- Moving plate of a spring-applied motor brake. Springs press it on a friction disc; a magnet pulls it back by 0.1 mm when new and 0.2 mm when worn.
- Datum: the shaft's axis; angles from the right, 90° up.
- Magnet: 54 mm outside, bore 16 mm, coil groove between 25 and 40 mm.
- Six springs, 4.5 mm across, at radius 23.2 mm, every 60° from 0°, 120 N in all.
- Friction ring: 35 to 41 mm in diameter; it must find an unbroken face.
- Three 5 mm posts at radius 23.2 mm, at 30, 150 and 270°, guide the plate and take 0.91 N m from it.
- The 14.5 mm shaft passes through.
- A fixed connector, 12.4 mm wide, passes at the top, its underside 21.2 mm above the axis.
- 20,000 a year, in dry air.

This plate is half of the magnet's circuit, so it has to be soft steel, flat, and thick enough for the flux. I blank it from 3 mm DC01 and grind both faces to 2.9 mm. At the inner pole's rim the flux crosses π × 25 × 2.9 = 228 mm², against 290 mm² of pole face. The plate therefore runs at about 1.3 times the pole's flux density, which is acceptable for a holding brake.

Outside and bore match the magnet, 54 and 16 mm. Three open notches, 5.2 mm wide, slide on the posts with 0.1 mm a side. They end at radius 20.6 mm, just outside the friction ring. Each takes about 0.91 N m / 0.0232 m / 3 = 13 N.

A wider notch at the top clears the connector by 1 mm at each side and 0.5 mm below. Corners are rounded to 1.5 mm for the die's sake. Blackening adds next to no thickness. It must be left dry, without the usual oil, because oil on the friction face would make the brake slip. Dry, it protects the ground faces only slightly, which is enough in dry air.

The model, in FreeCAD:

```python
"""Brake armature. Its three notches slide on the posts, here called spacers, which take the braking torque."""

import math
import FreeCAD as App
import Part
from FreeCAD import Vector

SIDE = 60
BRAKE_D = 54
BRAKE_BORE = 16
BRAKE_CIRCLE_R = 23.2
SPACER_ANGLES = (30, 150, 270)
WIRE_WAY = (14.4, 20.7)  # width and floor height of the notch for the connector
BRAKE_PLATE_T = 2.9  # 3 mm strip, ground
ARMATURE_BORE = BRAKE_BORE
ARMATURE_PLAY = 0.2  # round each spacer
SPACER_D = 5

ORIGIN = Vector(0, 0, 0)
Z_AXIS = Vector(0, 0, 1)


def polar(radius, angle):
    return radius * math.cos(math.radians(angle)), radius * math.sin(math.radians(angle))


def circle_of(radius, angles, z=0):
    return [Vector(*polar(radius, angle), z) for angle in angles]


def upright_edges(shape):
    return [e for e in shape.Edges if e.BoundBox.ZLength > BRAKE_PLATE_T / 2]


def channel(width, floor):
    return Part.makeBox(width, SIDE - floor, BRAKE_PLATE_T, Vector(-width / 2, floor, 0))


def brake_plate(bore):
    """The round blank with its bore and the notch for the connector, still without the notches for the posts."""
    # The cylinder's seam is turned to +y, where the notch removes it
    plate = Part.makeCylinder(BRAKE_D / 2, BRAKE_PLATE_T).rotated(ORIGIN, Z_AXIS, 90)
    plate = plate.cut(channel(*WIRE_WAY))
    plate = plate.makeFillet(1.5, upright_edges(plate))
    return plate.cut(Part.makeCylinder(bore / 2, BRAKE_PLATE_T))


def spacer_notch(angle):
    """A notch with a round floor about the spacer, open to the rim."""
    r = (SPACER_D + ARMATURE_PLAY) / 2
    start, end = BRAKE_CIRCLE_R, BRAKE_CIRCLE_R + 2 * SPACER_D
    low, high = Vector(start, -r, 0), Vector(start, r, 0)
    far_low, far_high = Vector(end, -r, 0), Vector(end, r, 0)
    wire = Part.Wire([
        Part.Arc(high, Vector(start - r, 0, 0), low).toShape(),
        Part.LineSegment(low, far_low).toShape(),
        Part.LineSegment(far_low, far_high).toShape(),
        Part.LineSegment(far_high, high).toShape(),
    ])
    notch = Part.Face(wire).extrude(Vector(0, 0, BRAKE_PLATE_T))
    return notch.rotated(ORIGIN, Z_AXIS, angle)


armature = brake_plate(ARMATURE_BORE)
for angle in SPACER_ANGLES:
    armature = armature.cut(spacer_notch(angle))

# The corners where the notches meet the rim
places = circle_of(BRAKE_CIRCLE_R, SPACER_ANGLES, BRAKE_PLATE_T / 2)
corners = [
    e for e in upright_edges(armature)
    if any(SPACER_D / 2 + 1 < e.CenterOfMass.distanceToPoint(place) < SPACER_D + 1 for place in places)
]
armature = armature.makeFillet(1.5, corners)

result = armature
Part.show(result)
```
